Seal a plastic cable cap to the flat top of a motor that is hosed down. x runs forward from the line of the cap's two screws, y across.

The cap covers x −10.6 to 11.4 and y ±15.2, with a rim 1.6 wide. Feet of 4.6 mm under its screws, at y ±9.7, stand on the metal and leave 0.8 mm for the seal. The screws sit in open recesses, so water can follow them down to the feet; round each foot a boss of the cap, 7.8 mm across, presses on the seal.

The metal is flat only behind x 4.7. Ahead of that the cap's nose lies over the next piece of the housing, which is rounded and has two valleys 1.3 mm deep. Silicone fills them, struck off level with the flat and cured before the seal is laid.

Two things come up through it. One is a plug in a window: a slot 10.9 × 4.9, long across, centred at (−5, −2.9), with a key notch back to x −8.45. The other is an earth lug that must touch bare metal: a 5.5 mm ring under a 6 mm washer at (−5.8, 5.6), its 3.4 mm barrel standing at (−1.45, 3.6). Some oil mist is likely. 50,000 a year.

Flat nitrile sheet does it: it stands oil, and a steel-rule die cuts it in one stroke. At 1 mm thick it is squeezed by a fifth when the cap's feet touch down. That is 0.2 mm, which would never fill a valley of 1.3, so the sheet can be flat only because the silicone ahead of x 4.7 is level with the metal.

The outline is the cap's own, 22 × 30.4. Plug window and earth lug lie so close that no strip is left between them. They share one opening, since both are on the dry side anyway. It gives the washer 0.1 and the barrel 0.3 of room all round. The die cuts rubber to about ±0.3 mm, so the washer may catch the edge, but the contact is made by the lug's 5.5 mm ring. In a hole of 6.2, or 5.9 at the least, that keeps 0.2 mm a side for laying: centre the hole on the earth screw's thread, and see that the ring lies on metal before the screw is driven.

The narrowest edge is behind the washer: 10.6 − 8.9 = 1.7 mm, just more than the 1.6 mm rim that presses on it. Two 4.8 mm holes are meant to let the feet through. The least land between a hole and the opening is 1.4 mm, which is enough to keep the gasket in one piece while it is laid. It must also stop water that comes down the screw: the boss reaches 1.5 mm past the hole, so it presses on the whole of that land.

The foot holes are drawn too tight. At ±0.3 a hole of 4.8 can come out at 4.5, and the 4.6 mm foot then stands on rubber instead of metal. They must grow to 5.3 mm: that is 5.0 at the least, which leaves the feet the same 0.2 mm a side for laying as the lug's ring. The least land falls to 1.2 mm, and the boss still covers it.

CAD program (build123d, mm):

```python
"""Cap gasket. With one opening for phase plug and earth lug."""

from build123d import *

EARTH_X, EARTH_STATION, EARTH_ANGLE = 5.6, -86, -25
LUG_BARREL_X = 4.8
LUG_BARREL_D = 3.4
LOCK_WASHER_D = 6
PHASE_X = -2.9
PHASE_STATION = -85.2
PHASE_PITCH = 3
PHASE_PLUG_T = 3.9
PLUG_KEY_W = 2.4
PLUG_KEY_T = 1
WINDOW_PLAY = 0.5
GASKET_T = 1
CAP_STATION = -80.2
CAP_FRONT = 11.4
CAP_REAR = -10.6
CAP_HALF = 15.2
CAP_SCREW_Y = 9.7
CAP_FOOT_D = 4.6
WINDOW_W = PHASE_PLUG_T + 2 * WINDOW_PLAY
WINDOW_KEY_Y = PHASE_PLUG_T / 2 + PLUG_KEY_T - PLUG_KEY_W / 2


def keyed_section(play=0):
    """The phase plug's section, or with play its window; the key points along y, to the rear."""
    with BuildSketch() as section:
        SlotCenterToCenter(2 * PHASE_PITCH, PHASE_PLUG_T + 2 * play)
        SlotCenterPoint((0, WINDOW_KEY_Y / 2), (0, WINDOW_KEY_Y), PLUG_KEY_W + 2 * play)
    return section.sketch


window, earth = (PHASE_STATION - CAP_STATION, PHASE_X), (EARTH_STATION - CAP_STATION, EARTH_X)
with BuildPart() as part:
    with BuildSketch():
        with Locations(((CAP_FRONT + CAP_REAR) / 2, 0)):
            RectangleRounded(CAP_FRONT - CAP_REAR, 2 * CAP_HALF, 1)
        with Locations(Location((*window, 0), 90)):
            add(keyed_section(WINDOW_PLAY), mode=Mode.SUBTRACT)
        SlotCenterPoint((window[0], (window[1] + earth[1]) / 2), (window[0], earth[1]), WINDOW_W, mode=Mode.SUBTRACT)
        with Locations(Location((*earth, 0), EARTH_ANGLE)):
            Circle(LOCK_WASHER_D / 2 + 0.1, mode=Mode.SUBTRACT)
            SlotCenterPoint((LUG_BARREL_X / 2, 0), (LUG_BARREL_X, 0), LUG_BARREL_D + 0.6, mode=Mode.SUBTRACT)
        with Locations((0, CAP_SCREW_Y), (0, -CAP_SCREW_Y)):
            Circle(CAP_FOOT_D / 2 + 0.1, mode=Mode.SUBTRACT)
    extrude(amount=GASKET_T)

result = part.part
```
